On the shoulder of a heavy handling robot, this part turns with a reducer and pulls the rod that tilts the forearm; 300 are needed a year. From the shoulder axis and the robot's middle plane (y = 0), the reducer's Ø282 output ends at y = −150 with 16 M16 screws of class 12.9 on a 230 mm circle; the rod's eye, Ø124 and 98 wide, is centred at x = −450, y = 0 on a pin with Ø65 ends, each under a cap with three M6 on an 84 mm circle; a 430 kg counterweight meets the part at x = −605, with M20 threads at y = −176 and −266, z = −224 and −290, and two Ø16 dowels at y = −221 and the same z; and a stub shaft, Ø80 with a Ø130 flange that six M10 hold on a 104 mm circle, passes through toward the lower arm, whose round root, of 116 mm radius from y = −114, flares to 200 at y = 108. The rod pulls 75 kN at rest, mostly along the part, and 150 kN when brakes close, while the reducer passes up to 24.5 kN·m.

The rod pulls in the middle plane, but the reducer sits beside it. A flat web past the lower arm's side, 22 mm thick and about 280 deep, has its middle 129 mm from the pull. Alone it would see 75 kN × 129 mm / 22,600 mm³ = 430 MPa, above the 320 at which ductile iron yields. So a hollow box behind the web leads the force from the fork, round the arm's root, into the hub.

Such a shape, with fork, hub and counterweight flange in one, is a sand casting; its faces are milled, and the hub's seats and fork's bores finish-bored. The fork's cheeks stand 104 apart, 3 mm clear of the eye on each side, and their bosses give the pin 68 mm of bore each. Sixteen M16 get 32 mm of thread in the hub, and hold 16 × 121 kN × 0.15 × 0.115 m = 33 kN·m by friction. The flange for the counterweight is 48 thick.

The model, in CadQuery:

```python
"""Crank."""

import math
import cadquery as cq

CRANK_L = 450  # shoulder axis to the rod's pin
PITCH = {3: 0.5, 4: 0.7, 5: 0.8, 6: 1, 8: 1.25, 10: 1.5, 12: 1.75, 16: 2, 20: 2.5}
TAP_DRILL = {3: 2.5, 4: 3.3, 5: 4.2, 6: 5, 8: 6.8, 10: 8.5, 12: 10.2, 16: 14, 20: 17.5}
CLEARANCE = {3: 3.4, 4: 4.5, 5: 5.5, 6: 6.6, 8: 9, 10: 11, 12: 13.5, 16: 17.5, 20: 22}
COUNTERBORE = {5: 10, 6: 11, 8: 15, 10: 18, 12: 20, 16: 26, 20: 33}
LEAD_IN = 0.8  # chamfer on turned edges and on the mouths of seats
TOOLING_D = 9  # holes by which a casting too large for the vise is screwed to the machine's table
NEAR, FAR = -1, 1
SIDES = (NEAR, FAR)


def level(z):
    """The workplane at that height, facing up."""
    return cq.Workplane("XY", origin=(0, 0, z))


def flank(y, facing, x=0):
    """The workplane across Y through (x, y, 0), facing the near or the far side."""
    return cq.Workplane(cq.Plane((x, y, 0), (1, 0, 0), (0, facing, 0)))


def outline(points, workplane):
    """A closed wire through corners (u, v), or (u, v, radius) where they are rounded."""
    spots, path = [cq.Vector(*p[:2]) for p in points], []
    for k, point in enumerate(points):
        here = spots[k]
        if len(point) < 3:
            path.append([here])
            continue
        a, b = (spots[k - 1] - here).normalized(), (spots[(k + 1) % len(spots)] - here).normalized()
        half = a.getAngle(b) / 2
        reach = point[2] / math.tan(half)
        path.append([here + a * reach, here + (a + b).normalized() * (point[2] / math.sin(half) - point[2]), here + b * reach])
    wire = workplane.moveTo(path[0][-1].x, path[0][-1].y)
    for corner in path[1:] + path[:1]:
        wire = wire.lineTo(corner[0].x, corner[0].y)
        if len(corner) == 3:
            wire = wire.threePointArc((corner[1].x, corner[1].y), (corner[2].x, corner[2].y))
    return wire.close()


def slab(points, y0, y1):
    """A side view drawn out from y0 to y1."""
    return outline(points, flank(y0, NEAR)).extrude(y0 - y1)


def seat(steps, y, facing, x=0):
    """The room that a seat of steps (d, depth) takes; its mouth has a lead-in."""
    r, top = steps[0][0] / 2, 0
    profile = [(0, -0.5), (r + LEAD_IN + 0.5, -0.5), (r, LEAD_IN)]
    for d, depth in steps:
        if top:
            profile.append((d / 2, top))
        profile.append((d / 2, depth))
        top = depth
    profile.append((0, top))
    return (
        cq.Workplane("XY", origin=(x, 0, 0))
        .polyline([(u, y - facing * v) for u, v in profile])
        .close()
        .revolve(360, (0, 0), (0, 1))
    )


def tapped(part, workplane, points, screw, depth):
    """Blind threaded holes, with the tap drill running on below the thread."""
    part = part.copyWorkplane(workplane).pushPoints(points).hole(screw, depth)
    return part.copyWorkplane(workplane).pushPoints(points).hole(TAP_DRILL[screw], depth + 2 * PITCH[screw])


DOWEL_D = 16
HUB_Y, HUB_SEAT_Y, OUTPUT_D = 155, 150, 282  # the hub on the reducer
CRANK_IN, CRANK_WEB_Y, CRANK_HUB_R = 118, 140, 186
FORK_IN, FORK_OUT, PIN_BOSS_R, COLLAR_D = 52, 120, 62, 65
PIN_CAP_SCREWS = [(42 * math.cos(math.radians(a)), 42 * math.sin(math.radians(a))) for a in (0, 120, 240)]
WEIGHT_X, WEIGHT_FLANGE_T = -605, 48
WEIGHT_SCREWS, WEIGHT_DOWELS = [(y, z) for y in (-266, -176) for z in (-224, -290)], [(-221, -224), (-221, -290)]
CRANK_WEB = [(-120, -120), (-120, 120), (-310, 18, 100), (-400, 30), (-440, -70), (-570, -150), (-570, -290), (-400, -262, 60), (-280, -256, 60)]
CRANK_RIB = [(-170, -34), (-446, -58, 90), (WEIGHT_X, -165), (WEIGHT_X, -192), (-560, -192), (-520, -140, 30), (-436, -86, 70), (-170, -62)]
CRANK_RIB_PLAN = [(-170, -CRANK_IN - 2), (-170, -150), (-466, -160, 60), (-535, -300, 30), (WEIGHT_X, -300), (WEIGHT_X, -FORK_IN - 6), (-380, -FORK_IN - 6), (-380, -CRANK_IN - 2)]
CRANK_SPOKE = [(-392, 27), (-310, 16, 100), (-140, 107), (-130, 87), (-308, -6, 60), (-392, 4)]  # a raised edge from the fork to the hub
CRANK_PANELS = [[(-376, -100, 8), (-364, -146, 8), (-278, -126, 8), (-292, -88, 8)], [(-420, -100, 8), (-506, -150, 20), (-500, -250, 8), (-458, -246, 8), (-416, -184, 30)]]  # sunk, with a rib between them
CRANK_RELIEF, CRANK_PANEL_DEPTH = 10, 5
CRANK_BOX = [(-382, -48, 10), (-332, -10, 30), (-286, -10, 30), (-146, -104, 60), (-60, -132, 100), (44, -128, 10), (58, -168, 10), (0, -184, 150), (-180, -186, 200), (-382, -128, 20)]
CRANK_BOX_PLAN = [(-390, -CRANK_WEB_Y + 5), (70, -CRANK_WEB_Y + 5), (70, -104), (-236, FORK_IN + 24, 100), (-390, FORK_IN + 24)]
CRANK_BOX_ROOM = [(-356, -64, 8), (-322, -36, 10), (-292, -36, 10), (-152, -128, 40), (-96, -146, 5), (-96, -162, 5), (-180, -162, 150), (-356, -110, 8)]
CRANK_CHEEK = [(-CRANK_L, 50), (-300, 0, 10), (-300, -144, 10), (-400, -120, 30), (-CRANK_L - 30, -46)]
CRANK_HUB_SEAT = [(OUTPUT_D, HUB_Y - HUB_SEAT_Y), (130, 17), (80, HUB_Y - CRANK_IN + 1)]
CRANK_TOOLING = [(-240, 10), (-250, -115), (-320, -190), (-520, -250)]

rib = slab(CRANK_RIB, -310, -40).intersect(outline(CRANK_RIB_PLAN, level(-250)).extrude(250))
box = (
    slab(CRANK_BOX, -CRANK_WEB_Y, FORK_OUT)
    .intersect(outline(CRANK_BOX_PLAN, level(-250)).extrude(250))
    .cut(slab(CRANK_BOX_ROOM, -CRANK_IN, FORK_OUT))
)

crank = (
    flank(-CRANK_IN, NEAR)
    .circle(CRANK_HUB_R)
    .extrude(HUB_Y - CRANK_IN)
    .edges("%CIRCLE")
    .fillet(5)
    .union(slab(CRANK_WEB, -CRANK_WEB_Y, -CRANK_IN))
    .union(rib)
    .union(box)
    .union(slab(CRANK_SPOKE, -CRANK_WEB_Y - CRANK_RELIEF, -CRANK_WEB_Y + 1))
)
for panel in CRANK_PANELS:
    crank = crank.cut(slab(panel, -CRANK_WEB_Y - 1, CRANK_PANEL_DEPTH - CRANK_WEB_Y))
crank = crank.union(
    cq.Workplane("XY", origin=(WEIGHT_X, -300, -325)).box(WEIGHT_FLANGE_T, 300 - FORK_IN - 6, 155, centered=False)
)

# the fork for the rod
for side in SIDES:
    crank = crank.union(flank(side * FORK_IN, side, -CRANK_L).circle(PIN_BOSS_R).extrude(FORK_OUT - FORK_IN))
    crank = crank.union(slab(CRANK_CHEEK, side * (FORK_IN + 4), side * (FORK_IN + 38)))
crank = crank.cut(flank(-FORK_OUT, NEAR, -CRANK_L).circle(PIN_BOSS_R + 1).extrude(320 - FORK_OUT))

crank = crank.cut(seat(CRANK_HUB_SEAT, -HUB_Y, NEAR))
for side in SIDES:
    crank = crank.cut(seat([(COLLAR_D, FORK_OUT - FORK_IN + 1)], side * FORK_OUT, side, -CRANK_L))

# the heads bear on bare spot faces
crank = (
    crank.copyWorkplane(cq.Workplane("YZ", origin=(WEIGHT_X + WEIGHT_FLANGE_T, 0, 0)))
    .pushPoints(WEIGHT_SCREWS)
    .cboreHole(CLEARANCE[20], COUNTERBORE[20], 2, WEIGHT_FLANGE_T + 1)
)
crank = (
    crank.copyWorkplane(flank(-CRANK_WEB_Y, NEAR))
    .pushPoints(CRANK_TOOLING)
    .hole(TOOLING_D, CRANK_WEB_Y - CRANK_IN + 1)
)
crank = (
    crank.copyWorkplane(cq.Workplane(cq.Plane((WEIGHT_X, 0, 0), (0, -1, 0), (-1, 0, 0))))
    .pushPoints([(-y, z) for y, z in WEIGHT_DOWELS])
    .hole(DOWEL_D, 22 + 1)
)
crank = tapped(crank, flank(-CRANK_WEB_Y - CRANK_RELIEF, NEAR), [(-376, 13), (-350, 10)], 8, 14)
crank = tapped(crank, flank(-CRANK_WEB_Y, NEAR), [(-380, -36)], 8, 14)
crank = (
    crank.copyWorkplane(flank(-HUB_SEAT_Y, NEAR))
    .polarArray(115, 11.25, 360, 16)
    .hole(16, HUB_SEAT_Y - CRANK_IN + 1)
)
crank = (
    crank.copyWorkplane(flank(17 - HUB_Y, NEAR))
    .polarArray(52, 30, 360, 6)
    .hole(10, HUB_Y - 17 - CRANK_IN + 1)
)
for side in SIDES:
    crank = tapped(crank, flank(side * FORK_OUT, side, -CRANK_L), PIN_CAP_SCREWS, 6, 14)

result = crank
```
